In a brick-built toy quadcopter, two of these join the controller box to the frame above it and carry the battery cell between them. A third goes in the kit for free building.

Datum: centre of the piece at its underside, x along its length.

1. Below: the box's flat roof, with studs at x = ±16, 4.8 mm across and 2.8 mm high.
2. Above: the frame's underside at 4 mm, with sockets for the same studs at x = ±16.
3. The cell lies across the piece between those sockets, at the level of the frame's underside. It is a soft pouch and must lie flat.
4. In free building it must sit on any row of five studs of 8 mm pitch, beside other pieces, so it has 40 x 8 mm of room.
5. A stud should take 3 to 12 N to press in.
6. In a hard landing the frame and the cell together press on each piece with up to 100 N.

We need 150,000 a year.

A pouch cell shouldn't rest on studs, so only the two end positions have them and the top between is flat.

Injection-moulded ABS suits 150,000 pieces whose grip depends on hundredths of a millimetre. The strip is 39.8 x 7.8 x 4 mm, 0.2 mm less than its room each way.

Underneath, one long socket 3 mm deep takes the 2.8 mm studs. Its 1.05 mm walls are the springs: a pair of ribs at each of the five places stands 4.75 mm apart and grips a 4.8 mm stud by 0.05 mm. The four hollow pins between the places and the ribs at the ends only locate, with a little play, so errors of pitch add no force.

Walls and pins stand on the box's roof. If each end takes half of the 100 N on the three walls of its last 7.8 mm, about 22 mm², that is 2.3 MPa.

The gate sits in a dimple on one end stud, which keeps its pip off the cell and no higher than the stud.

The part in OpenSCAD (millimetres):

```openscad
// Smooth strip.

$fn = 96;

PITCH = 8;
PLAY = 0.2;                     // a plate is this much shorter than its cells
PLATE_W = PITCH - PLAY;
PLATE_H = 4;
STUD_D = 4.8;
STUD_H = 2.8;
STUD_EDGE = 0.3;
STUD_LAND = 1;                  // a stud grips with its foot, at the socket's mouth, where the walls give most
STUD_RELIEF = 0.1;
SOCKET_W = 5.7;                 // its thin walls are the springs that press the ribs on a stud
SOCKET_DEPTH = 3;
GRIP_RIB_T = 0.9;
GRIP_RIB_L = 2.8;
GRIP = 0.05;                    // interference of a stud between a socket's ribs
STUD_PLAY = 0.05;               // pins and end ribs only locate a stud, so that errors of pitch add no force
PIN_D = PITCH - STUD_D - STUD_PLAY;
PIN_BORE = 1.3;
STUD_CORE_D = 2.6;              // studs are cored from below
STUD_CORE_H = 2.6;
DIMPLE_D = 2.2;
DIMPLE_DEPTH = 0.3;
GATE_D = 1.1;
DRAFT = 0.6;
eps = 0.01;

count = 5;

// Stud centres along x, about the origin.
function cells(count) = [for (k = [0 : count - 1]) (k - (count - 1) / 2) * PITCH];

row = cells(count);
gate = row[count - 1];          // the stud that carries the plate's gate
studs = [row[0], gate];

// A block that stands on z = 0 and narrows upward.
module drafted(length, width, height, angle = DRAFT) {
    inset = 2 * height * tan(angle);
    linear_extrude(height, scale = [1 - inset / length, 1 - inset / width])
        square([length, width], center = true);
}

// One stud on z = 0. A gated stud has a dimple with the gate's pip in it.
module stud(dimple = false) {
    top_r = STUD_D / 2 - STUD_RELIEF;
    edge_r = top_r + STUD_RELIEF * STUD_EDGE / (STUD_H - STUD_LAND);
    difference() {
        rotate_extrude()
            polygon([
                [0, -eps],
                [STUD_D / 2, -eps],
                [STUD_D / 2, STUD_LAND],
                [edge_r, STUD_H - STUD_EDGE],
                [top_r - STUD_EDGE, STUD_H],
                [0, STUD_H]
            ]);
        if (dimple)
            translate([0, 0, STUD_H - DIMPLE_DEPTH])
                linear_extrude(DIMPLE_DEPTH + eps)
                    ring(DIMPLE_D, GATE_D);
    }
}

module ring(outer_d, inner_d) {
    difference() {
        circle(d = outer_d);
        circle(d = inner_d);
    }
}

// A round-nosed rib. It stands on the x axis and points at the stud on the origin.
module rib(across) {
    hull()
        for (x = [GRIP_RIB_T / 2, GRIP_RIB_L - GRIP_RIB_T / 2])
            translate([across / 2 + x, 0])
                circle(d = GRIP_RIB_T);
}

// The socket's plan with its ribs and pins left standing.
module socket() {
    difference() {
        square([(count - 1) * PITCH + SOCKET_W, SOCKET_W], center = true);
        // gripping
        for (x = row, angle = [90, -90])
            translate([x, 0])
                rotate(angle)
                    rib(STUD_D - GRIP);
        // locating
        translate([row[0], 0])
            rotate(180)
                rib(STUD_D + STUD_PLAY);
        translate([row[count - 1], 0])
            rib(STUD_D + STUD_PLAY);
        for (x = cells(count - 1))
            translate([x, 0])
                ring(PIN_D, PIN_BORE);
    }
}

difference() {
    union() {
        drafted(count * PITCH - PLAY, PLATE_W, PLATE_H);
        for (x = studs)
            translate([x, 0, PLATE_H])
                stud(dimple = x == gate);
    }
    translate([0, 0, -eps])
        linear_extrude(SOCKET_DEPTH + eps)
            socket();
    for (x = studs)
        translate([x, 0, SOCKET_DEPTH - eps])
            cylinder(h = STUD_CORE_H + eps, r1 = STUD_CORE_D / 2, r2 = STUD_CORE_D / 2 - 0.1);
}
```
